A solenoid's plunger slides in this tube, which also keeps 10 bar of pilot air from the coil. Datum: the collar's seat in a moulded cover; z outward.

- Cover: 14.6 mm recess, 1.5 mm deep, for the collar. Below it is an O-ring room of 13.2 mm bore, 2 mm deep, for a 10.5 × 1.5 ring, then an 11 mm chamber.
- A plate with a 9.6 mm hole clamps the collar at z = 1.5.
- Plunger: 7.4 mm, with a 9.4 mm flange that rises to z = -4.35.
- Plunger spring: 8.9 mm outside, bears at z = 0.
- Coil: 9.1 mm bore; its field must reach the plunger.
- A 9 mm fixed core with a 7.47 mm spigot is joined airtight at z = 23.5.
- A sideways load of 100 N acts on a nut on the core's end, at z = 45.5.
- 20,000 a year.

Magnetic steel would carry the field round the plunger instead of through it, so the tube is stainless 304, turned, drilled and reamed from bar.

The coil leaves 9 mm outside and the plunger asks for a 7.5 mm bore, so the wall is 0.75 mm. Pressure hardly loads it. The side load does: 100 N × 44 mm to the collar's face, over a section modulus of 37 mm³, gives 119 MPa, well within what 304 bears.

The collar is 14.4 mm across and 1.5 mm thick, flush with its recess, so the plate clamps it flat. Below it a 10.8 mm foot reaches down 3 mm and squeezes the O-ring to 1.2 mm, or 20%. The foot ends 1.35 mm clear of the lifted flange.

Inside the foot a 9.2 mm pocket guides the spring up to its step. The outer end has a 0.25 mm chamfer, half of a groove in which the weld can lie below the coil's bore.

The model, in OpenSCAD:

```openscad
// Guide tube; z runs outward, with the collar's seat at z = 26.5 instead of 0.

$fn = 96;

pilot_l = 30.5;
plate_t = 2.5;
plate_z = pilot_l - plate_t;
chamber_d = 11;
tube_d = 9;
tube_bore = 7.5;
tube_start = 23.5;
tube_end = 50;
collar_d = 14.4;
collar_z = 26.5;
spigot_d = chamber_d - 0.2;
spring_pocket_d = 9.2;
weld_v = 0.25;

// outline of (radius, z), revolved about z
rotate_extrude()
    polygon([
        [spring_pocket_d / 2, tube_start],
        [spigot_d / 2, tube_start],
        [spigot_d / 2, collar_z],
        [collar_d / 2, collar_z],
        [collar_d / 2, plate_z],
        [tube_d / 2, plate_z],
        [tube_d / 2, tube_end - weld_v],
        [tube_d / 2 - weld_v, tube_end],
        [tube_bore / 2, tube_end],
        [tube_bore / 2, collar_z],
        [spring_pocket_d / 2, collar_z],
    ]);
```
